Four cables, two of 3.8 mm and two of 1.8, pass through the middle of a robot joint. Round them a hollow motor shaft with a 19 mm bore spins at up to 3,200 rpm. Keep the cables off it with a part that turns with the slow output flange.

Measure from the lower end of the flange's 17 mm bore, which is 30 mm long.

- 45 to 48 mm: a seal in the spinning gear hub runs on your part, on 18 mm. It keeps grease out of the motor.
- 113 to 128 mm: a PTFE-lined bush in the shaft, 18 mm bore, steadies it.
- 128.6 to 130.6 mm: an encoder ring with a 17.02 mm bore, glued on, must sit square and turn with the output.
- 131.3 mm: the underside of a circuit board.

Two per robot, 300 a year.

A thin tube fits between the cables and the spinning shaft. I start from drawn stainless tube, 18 mm outside and 15 inside, and turn only the ends. Stainless steel can't rust under the seal's lip. Drawing leaves fine marks along the tube, which would let grease past the lip, so the seal's track, from 42 to 51 mm, is polished round the tube to Ra 0.2 to 0.8 µm. The tube clears the shaft's bore by 0.5 mm all round.

The lower 30 mm are turned to 17.03 mm, a press fit in the flange. The shoulder above stops the tube at its depth, which also sets the encoder's height.

About 80 mm of tube would then stand free inside a fast shaft, so the bush steadies its far end. There a 17 mm length is turned to 17.9 mm, 0.1 under the bush. They slide at π × 0.0179 × 3,200 / 60 = 3 m/s, with hardly any load. Dry PTFE linings are commonly listed for 2 to 2.5 m/s, so the bush's wear at full speed is still to be tested.

Above it, a 2 mm step of 17 mm seats the encoder ring against a square shoulder. The tube ends level with the ring, 0.7 mm below the board. Both rims of the bore are chamfered for the cables.

CAD program (build123d, mm):

```python
"""Shoulder cable tube. Pressed into the output flange up to its shoulder. It keeps the cables off the rotor, a seal and the rotor's bush run on it, and its upper step seats the output's encoder ring. z = 0 is the housing's mouth, 10.5 above the lower end of the flange's bore, where the brief measures from."""

from dataclasses import dataclass
from build123d import *

LEAD = 0.5  # lead-in chamfer
TUBE_PLAY = 0.1
TIGHT = 0.03
RELIEF = 0.4  # a link's spigot ends so far short of its port's floor, and seats on its shoulder alone


@dataclass(frozen=True)
class Port:
    """A socket for a keyed spigot, with radial screws under a rubber band."""
    d: float
    seat: float
    depth: float
    band: float
    screw: float
    screws: int
    screw_l: float
    screw_z: float  # from the face

    spigot_l = property(lambda p: p.depth - RELIEF)


@dataclass(frozen=True)
class Gear:
    """A cup strain wave set of the high-torque series, ordered with a hollow wave generator that has a seal's seat, and eight holes in the boss"""
    size: int
    ratio: int
    od: float
    width: float
    pcd: float
    screw: float
    screw_l: float
    pitch_d: float
    cup: float
    boss_d: float
    boss_t: float
    bore: float
    boss_pcd: float
    boss_screw: float
    boss_screws: int
    boss_screw_l: float
    rated: float
    peak: float
    grams: tuple


@dataclass(frozen=True)
class Motor:
    """A frameless 48 V motor"""
    od: float
    stack: float
    ends: float
    gap_d: float
    bore: float
    rim: float
    torque: float  # continuous, in the shut housing
    peak: float
    rpm: int
    grams: tuple


@dataclass(frozen=True)
class Bearing:
    """A bearing as two rings that meet at pitch_d"""
    name: str
    d: float
    od: float
    width: float
    pitch_d: float
    grams: tuple = ()


@dataclass(frozen=True)
class Clutch:
    """Nested disc springs of the ball bearing series, which press a brake star's friction washers, and the shim and DIN 471 circlip behind them"""
    od: float
    bore: float
    t: float
    cone: float  # a free spring's height, less its thickness
    newtons: float  # of one spring as fitted, where its curve is flat
    count: int
    floor: float  # of the pressure ring
    shim_d: float
    shim_t: float
    clip_t: float
    groove: float
    lug: float
    back: float

    fitted = property(lambda c: c.count * c.t + (1 - DISC_TRAVEL) * c.cone)


@dataclass(frozen=True)
class Joint:
    """One size of joint. z runs from the housing's mouth to its cap, and the side port looks along x."""
    name: str
    port: Port
    gear: Gear
    motor: Motor
    rollers: Bearing
    balls: Bearing
    clutch: Clutch
    peak: float  # the drive's current limit keeps it under the gear's
    barrel: float
    length: float
    port_z: float
    port_x: float
    blend: float
    cap_h: float
    cap_pcd: float
    bay: float
    lip: float  # the bearing carrier's flange
    ring_t: float
    ring_pcd: float
    ring_screws: int
    neck: float
    seal: float
    collar: float  # the output flange stands so far over the roller bearing, threaded for its nut
    nut_pitch: float
    rotor_seal: tuple  # outside and width
    hub: float  # round the front bearing, inside the well that takes the stator's front end windings
    tube: float
    tube_seal: float
    shield_t: float
    shield_pcd: float
    screw: float
    code_d: float  # the motor's encoder ring and the brake star
    shaft_top: float  # above the end shield
    stud: float
    way: float  # width of the cable way
    notch: float  # and its depth in the board's rim
    core_d: float  # of a motor lead

    stand = property(lambda j: j.lip + j.ring_t + JOINT_GAP)  # from the mouth to the next port's face
    nut_z = property(lambda j: j.rollers.width - j.lip)
    nut_t = property(lambda j: j.collar - NUT_DROP)
    boss_z = property(lambda j: j.nut_z + j.collar)
    spline_z = property(lambda j: j.boss_z + j.gear.cup)
    bulkhead_z = property(lambda j: j.spline_z + j.gear.width)
    seal_z = property(lambda j: j.bulkhead_z + SEAL_LIP)
    seal_stop = property(lambda j: j.rotor_seal[0] - 2)  # the bore through the bulkhead
    front_z = property(lambda j: j.seal_z + j.rotor_seal[1] + SEAL_GAP)
    room_z = property(lambda j: j.front_z + j.balls.width)
    ledge = property(lambda j: j.motor.od - 2 * j.motor.rim + 0.6)  # the bore under the stator's shoulder
    stack_z = property(lambda j: j.room_z + MOTOR_GAP + ROTOR_STOP)
    well_z = property(lambda j: j.stack_z - j.motor.ends - MOTOR_GAP)
    shield_z = property(lambda j: j.stack_z + j.motor.stack + j.motor.ends + MOTOR_GAP)
    shield_top = property(lambda j: j.shield_z + j.shield_t)
    rear_z = property(lambda j: j.shield_top - BEARING_LIP - j.balls.width)
    board_z = property(lambda j: j.shield_top + j.stud)
    board_d = property(lambda j: j.bay - 3)
    stud_r = property(lambda j: j.board_d / 2 - 4)
    nose = property(lambda j: j.balls.d - 1)  # both ends of the rotor shaft
    pack_z = property(lambda j: PRESSURE_Z + j.clutch.floor)  # these three above the end shield
    clip_z = property(lambda j: j.pack_z + j.clutch.fitted + j.clutch.shim_t)
    output_code_z = property(lambda j: j.shaft_top + 0.3)
    output_code_d = property(lambda j: j.code_d - 2 * READER_NOSE)
    star_root = property(lambda j: j.code_d - 2 * STAR_DEPTH)
    tube_end = property(lambda j: j.tube - 2 * TUBE_STEP)
    pilot_top = property(lambda j: j.boss_z + j.gear.boss_t - 1)  # of the output flange
    way_x = property(lambda j: j.motor.od / 2 + 2.5)
    rise_x = property(lambda j: (j.board_d / 2 - j.notch + j.bay / 2) / 2)  # the cables pass the board midway between its notch and the wall
    floor_z = property(lambda j: -j.stand - 3)  # of the hollow in the output flange
    lead_r = property(lambda j: (j.motor.od + j.motor.gap_d) / 4 + 1)


JOINT_GAP = 0.5
BEARING_LIP = 1.5
TUBE_WALL = 1.5
TUBE_STEP = 0.5
JOURNAL_L = 17
MOTOR_GAP, ROTOR_STOP = 1, 1  # the room beyond the end windings and in front of the rotor; the shaft's collar that the magnets stop on
NUT_DROP = 0.3
SEAL_LIP = 0.8
SEAL_GAP = 0.2
CODE_Z, CODE_T, FRICTION_T = 0.5, 2, 0.8  # above the end shield
DISC_TRAVEL = 0.75
STAR_T = 2
STAR_DEPTH = 4
STAR_Z = CODE_Z + CODE_T + FRICTION_T
PRESSURE_Z = STAR_Z + STAR_T + FRICTION_T
READER_NOSE = 6.5
LARGE_PORT = Port(d=120, seat=106, depth=15, band=12, screw=4, screws=16, screw_l=12, screw_z=7)
SHOULDER = Joint(
    "Shoulder", LARGE_PORT,
    Gear(32, ratio=160, od=110, width=14, pcd=100, screw=5, screw_l=22, pitch_d=81.3, cup=23.8, boss_d=52, boss_t=7, bore=26,
         boss_pcd=40, boss_screw=8, boss_screws=8, boss_screw_l=20, rated=178, peak=484, grams=(440, 125, 325)),
    Motor(od=94, stack=28, ends=5.5, gap_d=70, bore=58, rim=2.2, torque=1.6, peak=4.8, rpm=3200, grams=(658, 223)),
    Bearing("crossed roller bearing 70 x 100 x 13, split outer ring, 27.7 kN", 70, 100, 13, 84.2, (200, 150)),
    Bearing("BEARING 6805", 25, 37, 7, 29),
    Clutch(od=39.6, bore=25.5, t=0.5, cone=0.7, newtons=90, count=3, floor=1, shim_d=32, shim_t=0.5, clip_t=1.2, groove=22.9, lug=4.4, back=3),
    peak=333, barrel=125, length=138, port_z=64, port_x=86, blend=9, cap_h=11, cap_pcd=117, bay=110, lip=3.5, ring_t=3.5, ring_pcd=117,
    ring_screws=24, neck=80, seal=92, collar=4, nut_pitch=1, rotor_seal=(32, 4), hub=53, tube=18, tube_seal=24, shield_t=5, shield_pcd=101, screw=3,
    code_d=49, shaft_top=13, stud=16, way=14, notch=5, core_d=2.2)


def outline(plane, *corners):
    """A closed sketch; a third number rounds that corner, or chamfers it if negative."""
    with BuildSketch(plane) as sketch:
        Polygon(*[c[:2] for c in corners], align=None)
        for u, v, *size in corners:
            if size and size[0]:
                corner = sketch.vertices().sort_by_distance((u, v, 0))[0]
                fillet(corner, size[0]) if size[0] > 0 else chamfer(corner, -size[0])
    return sketch.sketch


def half_section(*corners):
    """The section of a turned piece from (diameter, z, chamfer) corners; a negative chamfer is a radius."""
    return outline(Plane.XZ, *[(d / 2, z, *[-c for c in edge]) for d, z, *edge in corners])


j = SHOULDER

bore, seat, journal, step = j.tube - 2 * TUBE_WALL, j.tube_end + TIGHT, j.tube - TUBE_PLAY, j.shield_top + j.output_code_z
with BuildPart() as tube:
    revolve(half_section((bore, j.floor_z, 0.3), (seat, j.floor_z, 0.3), (seat, j.pilot_top), (j.tube, j.pilot_top), (j.tube, step - JOURNAL_L - LEAD),
                         (journal, step - JOURNAL_L), (journal, step, 0.2), (j.tube_end, step), (j.tube_end, step + CODE_T, 0.2), (bore, step + CODE_T, 0.3)), Axis.Z)

result = tube.part
```
